- Carries drives, electronics and rear sockets of a 17 kg, 100 W autosampler. In mm: x from mid-plane, y rearward, z above bench.
- Feet, M4: x -152/102, y -176/190.
- Floor top z 22, M3: carousel bearing, 0/120/240° on radius 18.5 about (-20, -68), its shaft end 15 across reaching through; needle drive 195/288 from there, ±8 beside a line 34° right of rearward; carousel motor (-64, 121.7/143.7); index sensor (-62, -77/-59); syringe drive (144/166, 22), (141/171, -76); syringe panel (144/168, -82). Welded on top, earth tags for the side panels: (-150/160, 105).
- Drip tray: x over 130, y under -92.
- Back y 220.5, as (x, z): D-subs 9, 9, 15, 15, 25 at x -154, z 260/221.5/178.5/131/78; inlet 47.5 x 27.5 (75, 300); earth M5 (20, 181); main board (-170/-139, 45/108/155/202/283), (-68, 173/238), (-82, 95); top cover (±120, 335).
- Deck z 349.5: x 0/±160, y 210.5. Side panels x ±181.5: y 210.5, z 110/250.
- No alignment rigs. 800 yearly.

Needle and carousel must line up without a rig. So their drives stand on one floor, and the laser cuts the holes for both in the same flat sheet.

Floor and back are a single piece of 1.52 mm steel, bent on the brake. Steel holds pressed-in nuts well at this thickness, so most screws need only a key or screwdriver from one side. It also gives the earth stud a continuous metal path. At 17 kg each foot carries 17 x 9.81 / 4 = 42 N on average.

The back's sides and top are folded forward by 17 mm. The folds stiffen it against the push of plugs and take the nuts for side panels and deck. These nuts sit 10 mm from the outer face, clear of the bend, which ends at 3 mm.

The floor is cut away at the front right for the drip tray. Low in the back, 17 slots of 4.5 x 41 mm let air in to the electronics and are too narrow for a finger. The sheet is powder coated. The coat insulates, so it is masked off inside the back round the earth stud, 12 mm across for a toothed washer of 10 mm, and on the two earth tags. The model still lacks the tags and the masking.

The back's six holes of 3.4 mm each take a screw of the main board. A hole without a mate would send the fitter looking for a screw.

The model, in build123d:

```python
"""Chassis."""

from math import cos, radians, sin
from build123d import *

HALF = 183
SEAM = -92
FLOOR = 22
RIM = 38
SKIRT = 322
DECK = 351
SHEET = 1.52
REAR, SIDE, INSIDE, FLANGE = 220.5, HALF - SHEET, 176, 17
FEET = [(-152, -176), (102, -176), (-152, 190), (102, 190)]
LID_SCREWS = [(-120, 335), (120, 335)]  # x, z
SIDE_SCREWS = [(y, z) for y in (SEAM + 10, REAR - 10) for z in (110, 250)]
DECK_SCREWS = [(-160, REAR - 10), (0, REAR - 10), (160, REAR - 10), (156, SEAM + 10)]
PANEL_FOOT = [(144, SEAM + 10), (168, SEAM + 10)]
BULKHEAD_FOOT = [(144, 22), (166, 22)]
CLINCH_D = 4.2
SOCKET_X, SOCKETS = -154, [(260, 9), (221.5, 9), (178.5, 15), (131, 15), (78, 25)]  # z, ways of the D-sub
JACKS = {9: 25, 15: 33.3, 25: 47.1}  # D-sub, between the jack screws
BOARD_POSTS = [(x, z) for x in (-170, -139) for z in (45, 283)] + [(-68, 173), (-68, 238)]
SOCKET_POSTS = [(x, z) for x in (-170, -139) for z in (108, 155, 202)] + [(-82, 95)]  # flush standoffs that take the push of the plugs
EARTH = (20, 181)
INLET = (75, 300)
CENTRE = (-20, -68)
HOUSING_SCREWS = (18.5, (0, 120, 240))
TRAY_BELT = 200.7
STAND_FOOT = [(CENTRE[0] - 44, CENTRE[1] + TRAY_BELT + v) for v in (-11, 11)]
INDEX_POSTS = [(CENTRE[0] - 42, CENTRE[1] + v) for v in (-9, 9)]
BACK_HOLES = [(x, z) for x in (-8, 8) for z in (25, 118)]
TIP_HOLES = [(-15, -81), (15, -81)]
RAY_ANGLE = 34
RADIAL_R = 170
SYRINGE_DRIVE = (156, 5, 42)
STRUTS = [(SYRINGE_DRIVE[0] + x, SYRINGE_DRIVE[1] + y) for x, y in TIP_HOLES]  # tie the module to the panel that holds the barrel
CUT = Mode.SUBTRACT
ACROSS = Plane.XZ  # x, z; its height runs toward -y


def polar(r, angles, about=(0, 0)):
    return [(about[0] + r * cos(radians(a)), about[1] + r * sin(radians(a))) for a in angles]


def block(xs, ys, zs, mode=Mode.ADD):
    with Locations((xs[0], ys[0], zs[0])):
        Box(xs[1] - xs[0], ys[1] - ys[0], zs[1] - zs[0], align=Align.MIN, mode=mode)


def boss(d, z0, z1, at=((0, 0),), on=Plane.XY, mode=Mode.ADD):
    with Locations(*[on.location * Pos(u, v, (z0 + z1) / 2) for u, v in at]):
        Cylinder(d / 2, abs(z1 - z0), mode=mode)


def bore(d, z0, z1, at=((0, 0),), on=Plane.XY):
    boss(d, z0, z1, at, on, CUT)


def prism(shape, z0, z1, on=Plane.XY, mode=Mode.ADD, taper=0):
    extrude(on.offset(z0) * shape, z1 - z0, dir=on.z_dir, mode=mode, taper=taper)


def windows(w, h, at=((0, 0),), r=0):
    with BuildSketch() as shape, Locations(*at):
        RectangleRounded(w, h, r) if r else Rectangle(w, h)
    return shape.sketch


def folded(path, t):
    """Section of a sheet with square bends of inner radius t; the metal lies left of the path."""
    p = [Vector(*q) for q in path]
    left = [Vector(a.Y - b.Y, b.X - a.X).normalized() * t for a, b in zip(p, p[1:])]
    q = [a + u + v for a, u, v in zip(p, [Vector()] + left, left + [Vector()])]
    with BuildSketch() as shape:
        Polygon(*p, *q[::-1], align=None)
        for k in range(1, len(p) - 1):
            inner, outer = (q[k], p[k]) if left[k - 1].cross(left[k]).Z > 0 else (p[k], q[k])
            fillet(shape.vertices().sort_by_distance(inner)[0], t)
            fillet(shape.vertices().sort_by_distance(outer)[0], 2 * t)
    return shape.sketch


RAY = Pos(*CENTRE) * Rot(Z=-RAY_ANGLE)
FLOOR_NUTS = polar(*HOUSING_SCREWS, CENTRE) + STAND_FOOT + PANEL_FOOT + BULKHEAD_FOOT

low, high = FLOOR - SHEET, DECK - SHEET
with BuildPart() as chassis:
    prism(folded([(-184, low), (REAR, low), (REAR, high), (REAR - FLANGE, high)], SHEET), -INSIDE, INSIDE, Plane.YZ)
    prism(folded([(SIDE, REAR - FLANGE), (SIDE, REAR), (-SIDE, REAR), (-SIDE, REAR - FLANGE)], SHEET), RIM + 1, SKIRT - 1)
    block((111, INSIDE), (-184, SEAM + 1), (low, FLOOR), CUT)
    block((-INSIDE, -165), (-184, -170), (low, FLOOR), CUT)
    bore(5.4, low, FLOOR, FEET)
    bore(19, low, FLOOR, [CENTRE])
    bore(3.6, low, FLOOR, STRUTS)
    bore(3.4, low, FLOOR, [(x, RADIAL_R + z) for x, z in BACK_HOLES], Plane(RAY))
    bore(CLINCH_D, low, FLOOR, FLOOR_NUTS + INDEX_POSTS)
    back = ACROSS.offset(-REAR)
    for z, ways in SOCKETS:
        prism(windows(20, JACKS[ways] + 7, [(SOCKET_X, z)]), 0, SHEET, back, CUT)
    prism(windows(4.5, 41, [(-126 + 17 * k, 63) for k in range(17)]), 0, SHEET, back, CUT)
    prism(windows(47.5, 27.5, [INLET]), 0, SHEET, back, CUT)
    bore(3.4, 0, SHEET, BOARD_POSTS, back)
    bore(CLINCH_D, 0, SHEET, LID_SCREWS + SOCKET_POSTS, back)
    bore(5.5, 0, SHEET, [EARTH], back)
    bore(CLINCH_D, -HALF, HALF, SIDE_SCREWS[2:], Plane.YZ)
    bore(CLINCH_D, high - SHEET, high, DECK_SCREWS[:3])

result = chassis.part
```
